In a robot vacuum, air leaves a removable dust cassette through a hole in its lid, passes the fixed roof of the cassette's bay and enters the fan. Both joints leak unless something seals them. One design should serve both.

- Upper joint: flat fan base over flat roof, 1.4 mm apart, not moved after assembly.
- Lower joint: a recess in the roof's underside, 44.6 mm across and 0.6 mm deep. The cassette's lid lies 1.4 mm below the recess's ceiling.
- Openings on one axis: fan 28 mm, roof 30 mm, lid 28 mm.
- The cassette slides in sideways under the lower seal, often daily. Its front edge is bevelled 1 mm down. A nail notch in the lid's top, 20 mm wide, 4 mm long and 0.9 mm deep, passes under the seal too.
- Suction 6,000 Pa, fine dust.
- Two per robot, so 400,000 a year.

Both gaps are 1.4 mm, so one flat ring can seal both. It is die-cut from soft polyurethane sealing foam 2 mm thick, which the gap squeezes by 30%. That takes up the tolerance of moulded faces without pushing hard on a cassette that slides in by hand.

The hole is 30 mm, the same as the roof's, so no foam hangs into the air. The outside is 44 mm, which drops into the 44.6 mm recess and leaves a sealing band 7 mm wide.

One face of the ring is self-adhesive and sticks to the roof in both joints; without that, the lower ring would drop out when the cassette is removed. In the lower joint the recess holds the ring's edge against the sliding lid. Its free face hangs 0.6 mm below the lid's top level, within the 1 mm bevel, so the lid's front edge rides under it. The lid's 28 mm opening has no bevel: as it passes under the ring, the foam springs up to 0.6 mm down into it, and the square edge catches the foam. That edge needs a 1 mm bevel before the lid is made. This widens the opening to 30 mm at the top, the same as the ring's hole, so the band stays 7 mm wide. The nail notch is deeper than the 0.6 mm that the foam hangs down, and its steep edges catch the foam too. Before the lid is made, the notch must be narrowed to 12 mm and moved sideways, until its middle lies 30 mm from the lid's centre line. It then begins 24 mm out and passes beside the ring, which reaches 22 mm. Wear from daily sliding is the point to test.

CAD program (CadQuery, mm):

```python
"""Fan gasket. One lies under the fan and one under the bay's roof, each squeezed by 30%.."""

import cadquery as cq

gasket = cq.Workplane("XY").circle(44 / 2).circle(30 / 2).extrude(2)

result = gasket
```
